A glass culture vessel is closed by a steel headplate. Thumb screws pull the headplate down against a clamp ring under the glass lip; this part is one of the ring's two identical halves.

- Glass: neck 130 mm across, lip above it 152 mm, water jacket below it 156 mm.
- Rubber cushion: lines the ring's bore, 3 mm thick round the neck, and covers its top under the lip.
- Ring's top when clamped: 12.35 mm below the headplate.
- Headplate: 184 mm across, with four M6 threads at 83.5 mm radius, 90° apart, and a 6.3 mm hole at the same radius, 43° from one thread, for a 6 mm locating pin.
- Screws: 25 mm long, from below, up to 830 N each.
- Two link plates join the halves, each with M3 screws 13 mm apart.
- Washed by hand; steam at 121 °C.
- 600 halves a year.

A whole ring could not reach the neck, because the glass is wider above and below it. Two halves close round it, with 0.5 mm between their ends so that they never meet before the cushion is squeezed.

The bore is 136 mm, which leaves 3 mm for rubber round the neck and puts 8 mm of steel under the lip. The outside is 184 mm, flush with the headplate.

I laser-cut the halves from 6.35 mm 316L plate. The 25 mm screws then reach 25 − 12.35 − 6.35 = 6.3 mm into the headplate, about one thread diameter. Plate of 7.94 mm would leave only 4.7 mm.

Each half has two 6.6 mm screw holes, M3 threads at both ends for the links, and a reamed 5.97 mm hole that holds the pin by a press fit. Only one half receives a pin, but drilling both keeps them a single part. Tumbling takes off the edges that hands would meet.

The model, in CadQuery:

```python
"""Front upper ring."""

from math import cos, radians, sin
import cadquery as cq

M3 = (3, 0.5)
LINK_PITCH = 13
RIM = 8.5
NECK_GAP = 3
LID_SCREWS = (55, 145, 235, 325)
PIN_ANGLE = 282

upper_t = 6.35
neck_r = 65
lid_r = 92
screw_r = lid_r - RIM


def polar(r, angle):
    return (r * cos(radians(angle)), r * sin(radians(angle)))


half = (
    cq.Workplane("XY", origin=(0, 0.25, 0))
    .box(3 * lid_r, lid_r, upper_t, centered=(True, False, False))
)

result = (
    cq.Workplane("XY")
    .circle(lid_r)
    .circle(neck_r + NECK_GAP)
    .extrude(upper_t)
    .intersect(half)
    .faces(">Z")
    .workplane(origin=(0, 0, 0))
    .pushPoints([polar(screw_r, a) for a in LID_SCREWS[:2]])
    .hole(6.6)
    .pushPoints([(s * screw_r, LINK_PITCH / 2) for s in (-1, 1)])
    .hole(M3[0])
    .pushPoints([polar(screw_r, PIN_ANGLE - 180)])
    .hole(5.97)
)
```
